A removable end flange closes an oil-filled drum whose wall is too thin for screw threads, and this part gives the flange's six M5 screws something to pull on. It lies loose in a 121 mm bore. Measured inward from the inner face of a snap ring with a 115.5 mm opening, a shoulder of 119 mm bore follows at 8.5 mm. The screws stand on a 106 mm circle and reach 8 mm past that face. The flange also has an M10 oil port 50 mm from the axis, midway between two screws. It may be fitted in any of its six positions, and oil must always pass behind the port. Pressure of 0.3 bar pushes the flange outward with 345 N, in oil at about 110 °C. Yearly need: 600.

The screws draw this ring outward onto the snap ring, so it needs enough thread, a good overlap on the snap ring and a little axial play. At 8 mm thick it gives each M5 thread 1.6 diameters of engagement and keeps 0.5 mm of play. The gas load is only 58 N a screw.

The outside is 120.6 mm, which drops into the 121 mm bore and overlaps the snap ring by about 2.5 mm. Six 10 mm oil ways lie between the six threads at 50 mm radius, so one is behind the port in every position. The 86 mm bore leaves 2 mm of steel inside them.

It is turned from S355 tube, then drilled and tapped in a jig. Edges are chamfered 0.3 mm.

CAD program (OpenSCAD, mm):

```openscad
// Flange ring.

$fn = 192;

SEAT_D = 121;
CLAMP_T = 8;
FLANGE_PCD = 106;
FLANGE_SCREWS = 6;
FLANGE_RING_BORE = 86;
OIL_PORT = [0, 50];
OIL_D = 10;
eps = 0.01;

function polar(r, angle) = [r * cos(angle), r * sin(angle)];

function bolt_circle(d, count, start = 0) =
    [for (k = [0 : count - 1]) polar(d / 2, start + 360 * k / count)];

FLANGE_HOLES = bolt_circle(FLANGE_PCD, FLANGE_SCREWS);
OIL_WAYS = bolt_circle(2 * OIL_PORT[1], FLANGE_SCREWS, 90);

module make_ring(bore, outside, width, edge) {
    ri = bore / 2;
    ro = outside / 2;
    rotate_extrude()
        polygon([
            [ri + edge, 0],
            [ro - edge, 0],
            [ro, edge],
            [ro, width - edge],
            [ro - edge, width],
            [ri + edge, width],
            [ri, width - edge],
            [ri, edge]
        ]);
}

module holes_at(points, d) {
    for (p = points)
        translate([p[0], p[1], -eps])
            cylinder(d = d, h = CLAMP_T + 2 * eps);
}

module make_clamp_ring(bore, seat, holes) {
    difference() {
        make_ring(bore, seat - 0.4, CLAMP_T, 0.3);
        holes_at(holes, 5);  // M5
    }
}

difference() {
    make_clamp_ring(FLANGE_RING_BORE, SEAT_D, FLANGE_HOLES);
    holes_at(OIL_WAYS, OIL_D);  // one lies behind the oil port, whichever way the flange goes on
}
```
